- Sits on a servo's shaft and drives, by toothed belt, the nut that lifts a robot's shaft.
- Belt: HTD 5M, 10 mm wide, running 13 to 23 mm from the motor's face. The driven wheel has 36 teeth and a rim above the belt only.
- The nut must reach 3,300 rpm; the motor reaches 6,000 rpm and peaks at 0.96 N m. The nut needs up to 1.3 N m.
- Motor shaft: Ø8, ending 25 mm from the face, with a shoulder at 3 mm. Key 3 × 3 × 18, starting at 4 mm and standing 1.2 mm out of the shaft.
- A fixed plate surrounds the shaft up to 4 mm from the face, with a Ø30 hole.
- It reverses constantly, so play shows up as lost position.
- 1,000 a year.

Speed sets the tooth count: 36 × 3,300 / 6,000 = 19.8, so 20 teeth is the fewest allowed. It also asks least of the motor, 1.3 / 1.8 = 0.72 N m.

The pulley is turned from 6061-T6, its teeth milled and the keyway broached. The grooves leave only 0.02 mm a flank, because the drive reverses.

The toothed face is 12 mm for the 10 mm belt. A single Ø36 rim lies below it; the driven wheel's rim holds the other edge, and the belt slips on from above.

A Ø22 hub reaches down through the plate's hole to the shaft's shoulder, which fixes the height. Two M4 set screws in it, at right angles, bear on the key and on the shaft and take up the play. At peak torque the key carries 0.96 / 0.004 = 240 N, about 13 MPa on its flank.

The model, in CadQuery:

```python
"""Lift drive pulley. z = 0 is the upper face of the rim, 12 mm from the motor's face; the hub lies below, toward the motor."""

from math import atan2, cos, degrees, pi, radians, sin, sqrt
import cadquery as cq

LEAD_IN = 0.5


def polar(r, angle):
    return r * cos(radians(angle)), r * sin(radians(angle))


def both_sides(x, y):
    return [(x, side * y) for side in (-1, 1)]


def shifted(points, dx, dy=0):
    return [(x + dx, y + dy) for x, y in points]


def turned(point, angle):
    x, y = point
    c, s = polar(1, angle)
    return x * c - y * s, x * s + y * c


KEY_3 = dict(side=3, in_hub=1.4)
FRAME_40 = dict(shaft=8, key=KEY_3)
BELT_PITCH = 5
PITCH_LINE = 0.57
FLANK = 7
GROOVE = dict(depth=2.1, r=1.51, blend=0.48)  # the close groove of positioning drives: 0.02 a flank
RIM_T = 1.5
RIM_OVER = 2.5
PULLEY_HUB = 7.5
LIFT = dict(small=20, face=12, motor=FRAME_40, hub=22)


def pitch_r(teeth):
    return teeth * BELT_PITCH / (2 * pi)


def tip_r(teeth):
    return round(pitch_r(teeth) - PITCH_LINE, 2)


def groove_flank(teeth):
    """Half of the groove on +x, outward: its floor, both ends of the flank, and the end of the tip radius."""
    tip, (dx, dy) = tip_r(teeth), polar(1, FLANK)
    r, blend_r = GROOVE["r"], GROOVE["blend"]
    centre = tip - GROOVE["depth"] + r
    (x0, y0), (x1, y1) = shifted([polar(r, 90 + FLANK), polar(r + blend_r, 90 + FLANK)], centre)
    flank = sqrt((tip - blend_r) ** 2 - (y1 * dx - x1 * dy) ** 2) - x1 * dx - y1 * dy
    start, blend = shifted([(x0, y0), (x1, y1)], flank * dx, flank * dy)
    return [(centre - r, 0), (x0, y0), start, polar(tip, degrees(atan2(blend[1], blend[0])))]


def pulley_section(teeth):
    """HTD 5M: a round floor, flared flanks, and a radius at each tip."""
    floor, root, start, end = groove_flank(teeth)
    (root0, root1), (start0, start1), (end0, end1) = (both_sides(*p) for p in (root, start, end))
    section = cq.Workplane("XY").moveTo(*end0)
    for k in range(teeth):
        angle = k * 360 / teeth
        section = (
            section.radiusArc(turned(start0, angle), -GROOVE["blend"])
            .lineTo(*turned(root0, angle))
            .threePointArc(turned(floor, angle), turned(root1, angle))
            .lineTo(*turned(start1, angle))
            .radiusArc(turned(end1, angle), -GROOVE["blend"])
            .radiusArc(turned(end0, angle + 360 / teeth), -tip_r(teeth))
        )
    return section.close()


def seat(d, mouth, floor):
    """A bore with a lead-in chamfer at its mouth."""
    lead = LEAD_IN if floor > mouth else -LEAD_IN
    half = [(0, mouth), (d / 2 + LEAD_IN, mouth), (d / 2, mouth + lead), (d / 2, floor), (0, floor)]
    return cq.Workplane("XZ").polyline(half).close().revolve(360, (0, 0), (0, 1))


def keyway(motor, z0, z1):
    """In a hub, toward +x."""
    key = motor["key"]
    return cq.Workplane("XY", origin=(0, 0, z0)).box(
        motor["shaft"] / 2 + key["in_hub"], key["side"], z1 - z0, centered=(False, True, False)
    )


drive = LIFT

low = -RIM_T - PULLEY_HUB
rim = cq.Workplane("XY", origin=(0, 0, -RIM_T)).circle(round(tip_r(drive["small"]) + RIM_OVER)).extrude(RIM_T)
pulley = (
    cq.Workplane("XY", origin=(0, 0, low))
    .circle(drive["hub"] / 2)
    .extrude(PULLEY_HUB)
    .union(rim)
    .union(pulley_section(drive["small"]).extrude(drive["face"]))
    .cut(seat(drive["motor"]["shaft"], drive["face"], low))
    .cut(keyway(drive["motor"], low, drive["face"]))
)
for side in ("YZ", "XZ"):
    pulley = pulley.cut(cq.Workplane(side).center(0, -RIM_T - PULLEY_HUB / 2).circle(4 / 2).extrude(drive["hub"]))

result = pulley
```
